A vacuum gripper hangs below a robot's tool face, with room between them for valves and hoses. This part joins the two. Every gram counts, as the gripper may weigh only 4.1 kg in all.

- Above: tool face to ISO 9409-1-80-6-M8, 100 mm across: a 50 mm recess 6 mm deep, six M8 threads on an 80 mm circle at 30° and every 60°, and an 8 mm pin hole on that circle at 180°.
- Below: the gripper's body, 130 mm under the tool face. It has a 36 mm centring hole and six M6 screws from below, on a 51 mm circle at 0° and every 60°.
- The M8 heads are 13 mm across and must be reached from below.
- Load: 25 kg hanging; 160 Nm when the wrist's brake slips.
- Needed: 300 a year.

A round post with a flange suits both faces, so it is turned from 6061-T6 bar in one piece, then drilled at both ends.

The M8 heads reach in to 33.5 mm from the axis, so the post is 65 mm across and clears them by 1 mm. The flange is 8 mm thick. Pilots at both ends, 4 mm high above and 2 mm below, centre it, and a pin pressed into the flange clocks it.

To save mass the post is bored to 44 mm. Bending by 160 Nm then gives 160,000 / 21,300 = 7.5 MPa, so stiffness and threads decide, not strength. The M6 threads would leave only 0.5 mm of wall to that bore, so for the last 21 mm it narrows to 31 mm. The post comes to about 0.75 kg; solid, it would be over 1.2 kg.

CAD program (CadQuery, mm):

```python
"""Gripper post. Its head fits ISO 9409-1-80-6-M8."""

import cadquery as cq

LEAD_IN = 0.5
SNUG = 0.06
PRESS = 0.02
TOOL_D = 100
TOOL_CIRCLE = 80
TOOL_RECESS = 50
POST_H, POST_D, POST_FLANGE, POST_CIRCLE, POST_PILOT = 130, 65, 8, 51, 36

r, pilot = POST_D / 2, (TOOL_RECESS - SNUG) / 2
foot, bore = (POST_PILOT - SNUG) / 2, POST_PILOT / 2 - 2.5

post = (
    cq.Workplane("XZ")
    .polyline([
        (bore, -POST_H - 2 + LEAD_IN), (bore + LEAD_IN, -POST_H - 2),
        (foot - LEAD_IN, -POST_H - 2), (foot, -POST_H - 2 + LEAD_IN),
        (foot, -POST_H),
        (r - LEAD_IN, -POST_H), (r, -POST_H + LEAD_IN),
        (r, -POST_FLANGE),
        (TOOL_D / 2 - 1, -POST_FLANGE), (TOOL_D / 2, -POST_FLANGE + 1),
        (TOOL_D / 2, -LEAD_IN), (TOOL_D / 2 - LEAD_IN, 0),
        (pilot, 0),
        (pilot, 4 - LEAD_IN), (pilot - LEAD_IN, 4),
        (22 + LEAD_IN, 4), (22, 4 - LEAD_IN),
        (22, -POST_H + 22),
        (bore, -POST_H + 19),
    ])
    .close()
    .revolve(360, (0, 0, 0), (0, 1, 0))
)

# tool screws
post = (
    post.copyWorkplane(cq.Workplane("XY"))
    .polarArray(TOOL_CIRCLE / 2, 30, 360, 6)
    .hole(9, POST_FLANGE)
)

# tool pin
post = (
    post.copyWorkplane(cq.Workplane("XY"))
    .pushPoints([(-TOOL_CIRCLE / 2, 0)])
    .hole(8 - PRESS, POST_FLANGE)
)

# manifold screws: M6, 12 deep, in a 5 mm drilled hole
tap = (
    cq.Workplane("XZ")
    .polyline([(0, 0), (3, 0), (3, 12), (2.5, 12), (2.5, 15), (0, 16.5)])
    .close()
    .revolve(360, (0, 0, 0), (0, 1, 0))
    .val()
)
manifold_screws = (
    cq.Workplane("XY", origin=(0, 0, -POST_H))
    .polarArray(POST_CIRCLE / 2, 0, 360, 6)
    .eachpoint(lambda place: tap.moved(place), True)
)

result = post.cut(manifold_screws)
```
